The rear of a tracked carrier's drive bay, 640 mm wide and 303 mm high over its tubes, needs a removable cover that also carries the main isolator and the emergency stop. Heights are from its lower edge, sideways distances from its middle. Six M6 screws hold it: at ±130 mm, 20 and 283 high, and at ±295 mm, 153 high. Two gearboxes, each located by a side flange, are steadied by M8 bolts at ±162.5 and ±247.5 mm, 188 high, with 350 N a gearbox on rough ground. The isolator needs a 50 mm opening and four M4 screws on a 54 mm square; the stop button has a 22 mm thread. Sixty a year, outdoors.

Everything here is flat and full of holes, so it is one laser-cut sheet of 3 mm S235, powder coated. It needs no folds: the tubes behind it keep it flat.

The holes differ in play on purpose. The gearboxes are already located by their flanges, and a tight plate would pull them out of line. Their M8 bolts get 10 mm holes, 1 mm of freedom all round, and hold by friction. A bare M8 head bears on a face only about 11.6 mm across, so with the bolt 1 mm off centre it would miss the hole's edge on one side. Each of these four bolts therefore gets a washer under its head, 8.4 × 24 × 2 mm, which still laps that edge by more than 5 mm. The bolts are M8 × 16, so 16 - 3 - 2 = 11 mm of thread goes into the gearbox. The M6 frame screws get 7 mm holes, because the welded frame is not exact. At 350 N on two bolts, even direct bearing on the hole edges would be only 350 / (2 × 8 × 3) = 7 MPa.

The isolator sits 95 mm left of the middle, 227 high, and the stop button 80 mm right, 221 high. With 175 mm between them, a gloved hand can strike the button without touching the knob. The nearest frame screw is 80 mm from the button, so the sheet gives little when it is hit.

CAD program (OpenSCAD, mm):

```openscad
// End plate. Drawn as seen from behind: x is the chassis' Y, y its Z; the plate's lower edge lies at y = 147.

$fn = 96;

CLEAR_M4 = 4.5;
IDLER_Z = 202;
SPROCKET_Z = 261;
TUBE_W = 50;
TUBE_H = 40;
TUBE_R = 4.5;
SHEET = 3;
BEAM_Z = IDLER_Z;
BEAM_TOP = BEAM_Z + TUBE_W / 2;
FLOOR_Z = BEAM_TOP - TUBE_H;
BAY_Y = 320;
BAY_TOP = 450;
END_PLATE_Z = FLOOR_Z - TUBE_H;
END_SCREW_Y = 130;
END_SCREW_Z = 300;
END_SCREWS = [
    for (s = [-1, 1], p = [
        [END_SCREW_Y, BAY_TOP - TUBE_H / 2],
        [BAY_Y - TUBE_W / 2, END_SCREW_Z],
        [END_SCREW_Y, FLOOR_Z - TUBE_H / 2]
    ]) [s * p[0], p[1]]
];
REDUCER_Y = 205;
CASE_HOLES = [60, 42.5];
END_PAD_Z = 74;
// y, z on the end plate
STOP_AT = [80, 368];
ISOLATOR_AT = [-95, 374];
ISOLATOR_HOLES = 54;
eps = 0.01;

// The corners of a rectangle about the origin.
function corners(length, width) =
    [for (a = [-1, 1], b = [-1, 1]) [a * length / 2, b * width / 2]];

// M8, each with a washer 8.4 x 24 x 2 under its head
REDUCER_END_BOLTS = [
    for (s = [-1, 1], k = [-1, 1])
        [s * REDUCER_Y + k * CASE_HOLES[1], SPROCKET_Z + END_PAD_Z]
];
ISOLATOR_SCREWS = [for (c = corners(ISOLATOR_HOLES, ISOLATOR_HOLES)) ISOLATOR_AT + c];

module holes(places, d) {
    for (p = places)
        translate([p[0], p[1], -eps])
            cylinder(d = d, h = SHEET + 2 * eps);
}

difference() {
    linear_extrude(SHEET)
        translate([0, (END_PLATE_Z + BAY_TOP) / 2])
            offset(r = TUBE_R) offset(delta = -TUBE_R)
                square([2 * BAY_Y, BAY_TOP - END_PLATE_Z], center = true);

    // ISO 273, M6 and M8 coarse, M4 medium; IEC 60947-5-1 button hole
    holes(END_SCREWS, 7);
    holes(REDUCER_END_BOLTS, 10);
    holes(ISOLATOR_SCREWS, CLEAR_M4);
    holes([ISOLATOR_AT], 50);
    holes([STOP_AT], 22.3);
}
```
